- Closes a flameproof switch box and carries the valve's position indicator.
- Measured in mm from the shaft axis at the joint, x along the pipe, z up.
- Base: flat face x -66.7 to 77.3, y ±55; seal groove out to x -50.45 and 65.5, y ±39; M6 threads at x -60.7, 5.3 and 71.3, y ±48.3; 3 mm dowels, 3 proud, at (-53.5, 47.5) and (30, 47.5).
- Shaft: 9 mm, in a 12 x 10 bush from z 18 up; O-ring at z 31.5. A second bush sits in the base.
- Indicator: drum turns above z 36.5; mask has 1.5 mm keys at x ±20.4; plastic dome has a 2 mm O-ring at radius 24 and four M4 screws at radius 29.5.
- Rating plate: 2 mm rivets at (40, ±29).
- Switch screws reach z 5.
- Outdoors, IP65, IEC 60079-1 IIB: 11 mm of joint outside the seal, 6 mm to holes, 3 mm behind blind holes.
- 5,000 a year.

The plastic dome could not be relied on to hold an explosion, so the cover's own roof closes the enclosure beneath it and only the shaft passes through. Die-cast A380 forms roof, hub and screw posts together; the joint, bores and holes are machined after powder coating, so that the flame joint, the bush's seat and the threads stay bare metal.

The joint face keeps 11.8 mm outside the seal at its narrowest, and the 6.6 mm screw holes start at least 6 mm from the groove.

The shaft runs in one bush here and one in the base, so the halves must line up. One dowel enters a 3.05 mm hole and the other a slot 0.8 mm longer, which takes up small errors in their spacing.

A round boss raises the indicator's seat to z 35.5, 1 mm below the drum. It is hollowed underneath to keep a 4 mm roof. Posts behind the dome, mask and rivet holes leave at least 3 mm of metal past each drill point. The dome's groove is 1.6 mm deep, which squeezes its 2 mm O-ring by 20 percent.

The model, in CadQuery:

```python
"""Box cover."""

from math import radians, sqrt, tan
import cadquery as cq

CLEAR = {4: 4.5, 5: 5.5, 6: 6.6, 8: 9, 10: 11, 12: 13.5}
PITCH = {3: 0.5, 4: 0.7, 5: 0.8, 6: 1, 8: 1.25}
TAP_DRILL = {3: 2.5, 4: 3.3, 5: 4.2, 6: 5, 8: 6.8}
POINT = 140  # drill point
TAPPED = {"dome": (4, 8.5)}  # thread and its depth
GROOVE_W = 2.5
GROOVE_H = 1.6
LEAD_ANGLE, LEAD_W, LEAD_BLEND = radians(18), 0.6, 1  # lead-in for a shaft's O-ring, ISO 3601-2
LEAD_L = LEAD_W / tan(LEAD_ANGLE)
BOX_X, BOX_L, BOX_W, RIM_L, RIM_W, WALL, DRAFT = 5.3, 113.5, 80, 144, 110, 4, 1.5
HUB_END = 48.5
HUB_TOP = -27
COVER_RIM, COVER_SEAT, COVER_LUG, COVER_H, BOSS_TOP, BOSS_D, COVER_HUB = 5, 11, 17.5, 30.5, 35.5, 72.5, 18
LUG_W = 17
LUG_D = 17
COVER_SCREWS = [(BOX_X + x, y) for x in (-66, 0, 66) for y in (-48.3, 48.3)]
DOWELS = [(-53.5, 47.5), (30, 47.5)]
DOWEL_FREE = 3.05
DOWEL_ROOM = 3.4
DOWEL_SLOT = 0.8
DOWEL_LEAD = 0.5
SHAFT_D = 9
BRONZE_D = 12
BRONZE_L = 10
SHAFT_BORE = SHAFT_D + 0.1
DOME_SCREW_R = 29.5
DOME_SEAL_R = 24
MASK_KEY_R = 20.4
PLATE_X = 40
RIVET_Y = 29
RIVETS = [(PLATE_X, -RIVET_Y), (PLATE_X, RIVET_Y)]


def drill_depth(d, depth):
    return depth + 2 * PITCH[d]


def drilled(places, d, depth, tapped=False):
    """Holes that end in a drill's point; a tapped one is drilled deeper than its thread."""
    r, end = (TAP_DRILL[d] / 2, drill_depth(d, depth)) if tapped else (d / 2, depth)
    hole = (
        cq.Workplane("XZ")
        .polyline([(0, 0), (r, 0), (r, -end), (0, -end - r / tan(radians(POINT / 2)))])
        .close()
        .revolve(360, (0, 0, 0), (0, 1, 0))
    )
    if tapped:
        hole = hole.union(cq.Workplane("XY").circle(d / 2).extrude(-depth))
    return cq.Workplane("XY").pushPoints(places).eachpoint(lambda loc: hole.val().moved(loc), True)


def bolt_circle(d):
    a = d / sqrt(2) / 2
    return [(-a, -a), (a, -a), (a, a), (-a, a)]


def at(points, z):
    return [(x, y, z) for x, y in points]


def posts(points, d, top, root):
    """Drafted bosses, d across at their free end."""
    return (
        cq.Workplane("XY", origin=(0, 0, top))
        .pushPoints(points)
        .circle(d / 2)
        .extrude(root - top, taper=-DRAFT)
    )


def drafted(length, width, radius, height, angle=DRAFT):
    """A block with rounded corners, narrowing upwards by the angle."""
    outline = cq.Sketch().rect(length, width).vertices().fillet(radius)
    return cq.Workplane("XY").placeSketch(outline).extrude(height, taper=angle)


def tub(length, width, radius, height, edge):
    """A drafted block from the joint up, with its far edge rounded."""
    return drafted(length, width, radius, height).faces(">Z").edges().fillet(edge)


def half_box(depth, height, lug_height):
    """The outside of the cover, with the joint flange and its six screw lugs."""
    lug = tub(LUG_W, LUG_D, 3, lug_height, 0.8).val()
    web = tub(9, 14, 3, lug_height, 0.8).val()
    foot = cq.selectors.BoxSelector(
        (-BOX_L / 2 - 0.5, -BOX_W / 2 - 0.5, height - 0.5),
        (BOX_L / 2 + 0.5, BOX_W / 2 + 0.5, height + 0.5),
        boundingbox=True,
    )
    return (
        tub(RIM_L, RIM_W, 3, height, 0.8)
        .union(tub(BOX_L, BOX_W, 4, depth, 2.5))
        .edges(foot)
        .fillet(1.2)
        .rarray((RIM_L - LUG_W) / 2, RIM_W - LUG_D, 3, 2)
        .eachpoint(lambda loc: lug.moved(loc), True, combine=True)
        # webs from the lugs to the wall
        .rarray(BOX_L / 2 - 3, BOX_W - 6, 3, 2)
        .eachpoint(lambda loc: web.moved(loc), True, combine=True)
        .union(tub(LUG_W + 6, BOX_W + 5, 2, lug_height, 0.8))
    )


def shaft_bore(mouth):  # the bush's seat, then a blended lead-in to the bore that the O-ring seals in
    r, end = SHAFT_BORE / 2, mouth + HUB_TOP + HUB_END
    seat = mouth + BRONZE_L
    lead = (r, seat + LEAD_L)
    profile = (
        cq.Sketch()
        .polygon([(0, mouth), (BRONZE_D / 2, mouth), (BRONZE_D / 2, seat), (r + LEAD_W, seat),
                  lead, (r, end), (0, end), (0, mouth)])
        .vertices(cq.selectors.NearestToPointSelector((*lead, 0)))
        .fillet(LEAD_BLEND)
    )
    return cq.Workplane("XZ").placeSketch(profile).revolve(360, (0, 0, 0), (0, 1, 0))


def cover_casting():
    # shrouds round the screw heads
    corner = drafted(24, 29, 3, COVER_LUG, -DRAFT).val()
    middle = drafted(11.5, 29.5, 3, COVER_LUG, -DRAFT).val()
    body = (
        half_box(COVER_H, COVER_RIM, COVER_LUG)
        .pushPoints([(x, y, COVER_SEAT) for x in (-RIM_L / 2, RIM_L / 2) for y in (-RIM_W / 2, RIM_W / 2)])
        .eachpoint(lambda loc: corner.moved(loc), True, combine="cut")
        .pushPoints([(0, y, COVER_SEAT) for y in (-RIM_W / 2, RIM_W / 2)])
        .eachpoint(lambda loc: middle.moved(loc), True, combine="cut")
        .translate((BOX_X, 0, 0))
    )
    boss = cq.Workplane("XY", origin=(0, 0, COVER_H)).circle(BOSS_D / 2).extrude(BOSS_TOP - COVER_H, taper=3)
    cavity = tub(BOX_L - 2 * WALL, BOX_W - 2 * WALL + 1.4, 3, COVER_H - WALL, 1.5).translate((BOX_X, 0, 0))
    pocket = (
        cq.Workplane("XY", origin=(0, 0, COVER_H - WALL))
        .circle(BOSS_D / 2 - WALL)
        .extrude(BOSS_TOP - COVER_H, taper=5)
    )
    return (
        body.union(boss)
        .faces(">Z")
        .edges()
        .fillet(2)
        .cut(cavity)
        .cut(pocket)
        .union(posts([(0, 0)], 20, COVER_HUB, BOSS_TOP - 1))
        .union(posts(bolt_circle(2 * DOME_SCREW_R), 10, BOSS_TOP - 14, BOSS_TOP - 3))
        .union(posts(MASK_KEYS, 8, BOSS_TOP - 5.5, BOSS_TOP - 3))
        .union(posts(RIVETS, 8, COVER_H - 7, COVER_H - 3))
    )


MASK_KEYS = [(-MASK_KEY_R, 0), (MASK_KEY_R, 0)]
KEY_HOLE, RIVET_HOLE = (3, 1.8), (2, 3.3)  # diameter, depth

groove = (
    cq.Workplane("XY", origin=(0, 0, BOSS_TOP - GROOVE_H))
    .circle(DOME_SEAL_R + GROOVE_W / 2)
    .circle(DOME_SEAL_R - GROOVE_W / 2)
    .extrude(GROOVE_H)
)
screw_holes = cq.Workplane("XY").pushPoints(COVER_SCREWS).circle(CLEAR[6] / 2).extrude(COVER_SEAT + 1)

# a hole and a slot for the dowels
dowel_hole = cq.Workplane("XY").pushPoints([DOWELS[0]]).circle(DOWEL_FREE / 2).extrude(DOWEL_ROOM)
dowel_slot = (
    cq.Workplane("XY")
    .pushPoints([DOWELS[1]])
    .slot2D(DOWEL_SLOT + DOWEL_FREE, DOWEL_FREE)
    .extrude(DOWEL_ROOM)
)

result = (
    cover_casting()
    .cut(groove)
    .cut(shaft_bore(COVER_HUB))
    .cut(screw_holes)
    .cut(dowel_hole)
    .cut(dowel_slot)
    .faces("<Z")
    .edges()
    .filter(lambda e: any((e.Center() - cq.Vector(x, y, 0)).Length < 2.5 for x, y in DOWELS))
    .chamfer(DOWEL_LEAD)
    .cut(drilled(at(bolt_circle(2 * DOME_SCREW_R), BOSS_TOP), *TAPPED["dome"], tapped=True))
    .cut(drilled(at(MASK_KEYS, BOSS_TOP), *KEY_HOLE))
    .cut(drilled(at(RIVETS, COVER_H), *RIVET_HOLE))
)
```
